- End cap of a tilting drone camera: one of its two pivots, the seat of its spring, and the limit of its swing.
- Datum: the end face of the camera's 10.2 barrel, on the tilt axis, mm outward. Angles run from the tail upward, with the camera looking 20° up.
- Camera stub: 8.2 across, 0.7 long, in two halves that this part, glued on, holds together; a flat 3.3 from the axis faces -20°.
- Fixed yoke plate: inner face at 2.9, 1.2 thick, bore 3.1.
- Spring between cap and plate: 0.25 wire, coil 7.4 mean diameter, about 1.1 high; its tang enters this part at radius 3.7 and 68°.
- Stop block on the yoke: radius 5.35 to 7.2, from 67 to 83°, from 0.7 to 2.9 outward.
- The camera swings 110°, its nose going down, and must stop 3° past either end.
- Loads: 5 N across the pivot; against the stop, 13 mN m from the drive and 56 mN m from a knock on the lens's edge.
- 50,000 a year.

Pivot, spring seat and stops all sit within 4.1 mm of length, which one ABS moulding drawn along the tilt axis can give. It is painted to match the camera.

The socket is 8.3 mm across with a flat, and 0.8 mm deep. It is 0.1 mm loose on the stub, and glue in that gap holds both halves; it can go on only one way round, which sets the lugs' angle. The trunnion is 3 mm thick in the 3.1 mm bore, and 5 N on it bends it with little over 1 MPa. A shoulder 0.1 mm short of the yoke plate keeps the cap's face from rubbing.

A ring-shaped recess, 0.95 mm deep, takes most of the spring's height; the gap to the plate takes the rest. About 0.85 mm of plastic remains between recess and socket, with a 1 mm hole for the tang.

Two lugs reach out to a radius of 6 mm, 0.65 mm over the stop block's inner edge. They leave 132° between them; less the block's 16°, that is 116°, or the swing plus 3° at each end. The drive puts about 13 / 5.7 = 2.3 N on a lug and the knock 56 / 5.7 = 10 N, which is 4 MPa in shear on the 2.6 mm² of its root.

CAD program (FreeCAD, mm):

```python
"""Camera cap."""

import math
import FreeCAD as App
import Part
from FreeCAD import Vector

PLAY, LEAD_IN = 0.1, 0.3
TILT_UP = 20
TILT_DOWN = 90
BARREL_R = 5.1
BARREL_X = 8
CAP_X = 10.6
STUB_R = 4.1
STUB_FLAT = 3.3
TRUNNION_D = 3
STUB_X = {1: 9.5, -1: 8.7}
YOKE_X = (10.9, 12.1)
SPRING = dict(r=3.7, bend=0.5, angle=60, recess_r=4.25, recess=0.95, hole=1)
STOP_ANGLE = 75
STOP_HALF = 8
LUG_R = 6
LUG_ROOT = 4.7  # within the wall around the spring's recess
LUG_WIDTH = 14
OVERRUN = 3
UP = Vector(0, 0, 1)


def polar(r, degrees, z=0):
    return Vector(r * math.cos(math.radians(degrees)), r * math.sin(math.radians(degrees)), z)


def cap_body():
    """Along z from the barrel's end; y is the line of sight."""
    h, shoulder, end, r = CAP_X - BARREL_X, YOKE_X[0] - PLAY - BARREL_X, YOKE_X[1] - BARREL_X, TRUNNION_D / 2
    floor = h - SPRING["recess"]
    profile = [
        (0, 0.05), (BARREL_R - 0.15, 0.05), (BARREL_R, 0.2), (BARREL_R, h - 0.3), (BARREL_R - 0.3, h),
        (SPRING["recess_r"], h), (SPRING["recess_r"], floor), (r + 0.6, floor),
        (r + 0.6, shoulder), (r, shoulder), (r, end - LEAD_IN), (r - LEAD_IN, end), (0, end),
    ]
    points = [Vector(x, 0, z) for x, z in profile]
    return Part.Face(Part.makePolygon(points + points[:1])).revolve(Vector(), UP, 360)


def cap_socket(side):
    """The flatted bore that takes the barrel's stub"""
    r = STUB_R + PLAY / 2
    flat = r - (STUB_R + STUB_FLAT + PLAY)
    x = math.sqrt(r ** 2 - flat ** 2)
    left, right = Vector(-x, flat, 0), Vector(x, flat, 0)
    arc = Part.Arc(left, Vector(0, r, 0), right).toShape()
    outline = Part.Wire([arc, Part.LineSegment(right, left).toShape()])
    return Part.Face(outline).extrude(UP * (STUB_X[side] - BARREL_X + PLAY))


def on_left_cap(angle):
    """An angle about the tilt axis, from the tail upward, in the left cap's own frame."""
    return 270 - TILT_UP - angle


def spring_tang(end):
    """Where a tang stands, as an angle about the tilt axis and a radius: -1 in the yoke, 1 in the cap."""
    r, bend = SPRING["r"], SPRING["bend"]
    return SPRING["angle"] + end * math.degrees(math.atan2(bend, r)), math.hypot(r, bend)


def make_lug(first, z0, z1):
    a, b = on_left_cap(first), on_left_cap(first + LUG_WIDTH)
    points = [polar(LUG_ROOT, a, z0), polar(LUG_R, a, z0), polar(LUG_R, b, z0), polar(LUG_ROOT, b, z0)]
    return Part.Face(Part.makePolygon(points + points[:1])).extrude(UP * (z1 - z0))


def make_camera_cap():
    h, (angle, r) = CAP_X - BARREL_X, spring_tang(1)
    lugs = (STOP_ANGLE + STOP_HALF + OVERRUN, STOP_ANGLE - STOP_HALF - OVERRUN - TILT_UP - TILT_DOWN - LUG_WIDTH)
    cap = cap_body()
    # Keep the seam of the round wall under a lug
    cap.rotate(Vector(), UP, on_left_cap(lugs[0] + LUG_WIDTH / 2))
    cap = cap.multiFuse([make_lug(first, 0.2, h - 0.3) for first in lugs]).removeSplitter()
    cap = cap.cut(cap_socket(-1))
    cap = cap.cut(Part.makeCylinder(SPRING["hole"] / 2, h, polar(r, on_left_cap(angle))))
    return cap.removeSplitter()


result = make_camera_cap()
Part.show(result)
```
